- Job: body of a 40 mm servo motor. It grips the stator, takes its heat and joins the two end shields.
- Datum: front face and shaft axis, z to the rear, y up.
- Stator: 36.06 mm outside, from z = 12.5 to 38.4; a 1.5 mm dowel at the top, z = 27.6, keeps it from turning.
- Front shield's spigot: 34.96 mm. Rear shield's: 35.96 mm, its joint face at z = 49.5. Both are plain and 3.3 mm long.
- Two M2.5 screws run the whole length at (-15.8, 15.8) and (15.8, -15.8).
- Machine bolts M4, heads 7 mm, lie right behind the front shield at (16.26, 16.26) and (-16.26, -16.26).
- On top: a lead cap with four M2 screws at x = ±10.5, z = 34.6 ± 11; an M3 earth screw at x = 7.6, z = 31.6; a winding socket with a 9.8 × 2.6 mm neck at z = 44.7.
- Outline: the shields' 40 mm square.
- IP67, 20,000 a year.

The section is the same from end to end, so it is extruded in 6063-T6, sawn, bored and tapped. The extrusion brings the 3 mm screw holes and the two flutes for the machine bolts. A flute of 3.6 mm radius, centred on the bolt, just passes the 7 mm head.

The stator is held by shrinking. At 160 °C the 36 mm bore opens 0.117 mm against a 0.06 mm fit; cold, the mean hoop stress is about 69,000 × 0.06/36 = 115 MPa. In front the bore steps down to 35 mm, which stops the stator, with a relief groove at the step.

Each mouth has an O-ring groove 1.1 mm wide, set behind a short land that guides the spigot. The rear groove leaves only 0.8 mm of wall at the flutes.

The cap's screw holes are blind and stop about 0.7 mm off the bore. The earth screw gets a 6 mm spot face, kept free of paint.

CAD program (CadQuery, mm):

```python
"""F40 housing."""

from math import cos, pi, tan
import cadquery as cq

TEETH = 12
STATOR_SHEET = 0.35
LINER, COIL_PLAY = 0.2, 0.05  # aramid paper round each side of a coil
TAIL_T = 0.4
DOWEL_FIT = 0.02
MOUTH = 0.3
RING_GROOVE = {0.8: 1.1, 1: 1.3, 1.5: 2}
RING_SQUEEZE = 0.22
RELIEF = (1, 0.2)  # width and depth of the groove at the shoulder of a fit
PITCH = {2: 0.4, 2.5: 0.45, 3: 0.5, 4: 0.7, 5: 0.8, 6: 1.0, 8: 1.25, 12: 1.75}
SLOT_WIDTH = 2.6
POWER_CAP_LENGTH = 28
CAP_SCREW = (2, 8)
CAP_INSET = (2.5, 3)  # the power cap's screws from its sides and its ends; their holes keep clear of the housing's bore and O-ring groove

# These z count from the motor's mounting face, which lies the flange's thickness before the housing's front face; the housing itself is built from its front face.
size, corner, flange, bolt_circle = 40, 3, 5, 46
flute, housing_end, cap_width = 3.6, 54.5, 26
cap_margin = 0.9  # from the power cap to the housing's end
spigot, cord = 3.3, 0.8
stator, tooth, yoke, stack, stack_z = 36, 2.6, 15.8, 26, 17.5
dowel = (1.5, 4)
cuff, board_t, pin_y = 2, 1, 1.8
tie, tie_bore = (-15.8, 15.8), 3
earth_x, earth_screw = 7.6, (3, 4)

half = size / 2
front_bore = stator - 1  # the step is the stator's stop
core_end = stack_z + int(stack / STATOR_SHEET) * STATOR_SHEET
coil_build = (yoke - LINER) * tan(pi / TEETH) - (LINER + COIL_PLAY) / cos(pi / TEETH) - tooth / 2 - LINER
insulator_h = round(cuff + coil_build + 0.7, 1)
board_top = core_end + insulator_h + board_t
slot_z = board_top + TAIL_T / 2
cap_z = housing_end - cap_margin - POWER_CAP_LENGTH / 2
dowel_z = cap_z - 7
SPOT_FACE = 0.2  # bare metal under the earth lug, masked for painting
CAP_THREAD = 3.4


def drilled_depth(thread, depth):
    """How deep the tap drill's full diameter goes under a blind thread."""
    return depth + 1.5 * PITCH[thread] + 0.05


def mouth_of(d, z, way):
    """The mouth of a bore at z; way points into the bore."""
    return [(d / 2 + MOUTH, z), (d / 2, z + way * MOUTH)]


def ring_groove(d, z, way):
    """(diameter, from, width) of the O-ring's groove in a bore whose mouth is at z; the land before it pilots the spigot."""
    width = RING_GROOVE[cord]
    ramp = 0.8 * cord  # the length of a spigot's lead-in
    return d + 2 * (1 - RING_SQUEEZE) * cord, z + way * (spigot - ramp - width / 2) - width / 2, width


length = housing_end - flange
stop = stack_z - flange

# a square with a flute behind each mounting hole
edge = bolt_circle / 2 * cos(pi / 4) - flute
flutes = (
    cq.Workplane("XY")
    .pushPoints([(half, half), (-half, -half)])
    .rect(2 * (half - edge), 2 * (half - edge))
    .extrude(length)
)
housing = (
    cq.Workplane("XY")
    .rect(size, size)
    .extrude(length)
    .edges("|Z")
    .filter(lambda e: e.Center().x * e.Center().y < 0)
    .fillet(corner)
    .cut(flutes)
)
housing = (
    housing.edges("|Z")
    .filter(lambda e: max(abs(e.Center().x), abs(e.Center().y)) < half - 0.01)
    .fillet(flute)
)
housing = (
    housing.edges("|Z")
    .filter(lambda e: e.Center().x * e.Center().y > 0 and max(abs(e.Center().x), abs(e.Center().y)) > half - 0.01)
    .fillet(0.3)
)

# from the rear mouth to the front mouth
bore = [
    *mouth_of(stator, length, -1),
    (stator / 2, stop),
    (front_bore / 2, stop),
    *mouth_of(front_bore, 0, 1)[::-1],
]
housing = housing.cut(
    cq.Workplane("XZ").polyline([(0, length), *bore, (0, 0)]).close().revolve(360, (0, 0), (0, 1))
)
for d, z, width in (
    ring_groove(front_bore, 0, 1),
    ring_groove(stator, length, -1),
    (stator + 2 * RELIEF[1], stop, RELIEF[0]),
):
    housing = housing.cut(cq.Workplane("XY", origin=(0, 0, z)).circle(d / 2).extrude(width))

housing = housing.cut(
    cq.Workplane("XY").pushPoints([tie, (-tie[0], -tie[1])]).circle(tie_bore / 2).extrude(length)
)

# the top side, looking into the housing: x and z
top = cq.Workplane("XZ", origin=(0, half, 0))

# under the power cap: the dowel, its screws, the earth screw and the socket's slot
housing = housing.cut(
    top.pushPoints([(0, dowel_z - flange)])
    .circle((dowel[0] - DOWEL_FIT) / 2)
    .extrude(half - stator / 2 + 1)
)

middle = cap_z - flange
x_screw, z_screw = cap_width / 2 - CAP_INSET[0], POWER_CAP_LENGTH / 2 - CAP_INSET[1]
cap_screw_points = [(x, middle + z) for x in (x_screw, -x_screw) for z in (z_screw, -z_screw)]
thread = CAP_SCREW[0]
housing = housing.cut(top.pushPoints(cap_screw_points).circle(thread / 2).extrude(CAP_THREAD))
housing = housing.cut(
    top.pushPoints(cap_screw_points)
    .circle((thread - PITCH[thread]) / 2)
    .extrude(drilled_depth(thread, CAP_THREAD))
)

earth_point = (earth_x, cap_z - 6 + earth_screw[0] - flange)
housing = housing.cut(top.pushPoints([earth_point]).circle(earth_screw[0]).extrude(SPOT_FACE))
housing = housing.cut(top.pushPoints([earth_point]).circle(earth_screw[0] / 2).extrude(8))

housing = housing.cut(
    top.pushPoints([(0, slot_z - flange)]).slot2D(4 * pin_y + SLOT_WIDTH, SLOT_WIDTH).extrude(6)
)

result = housing
```
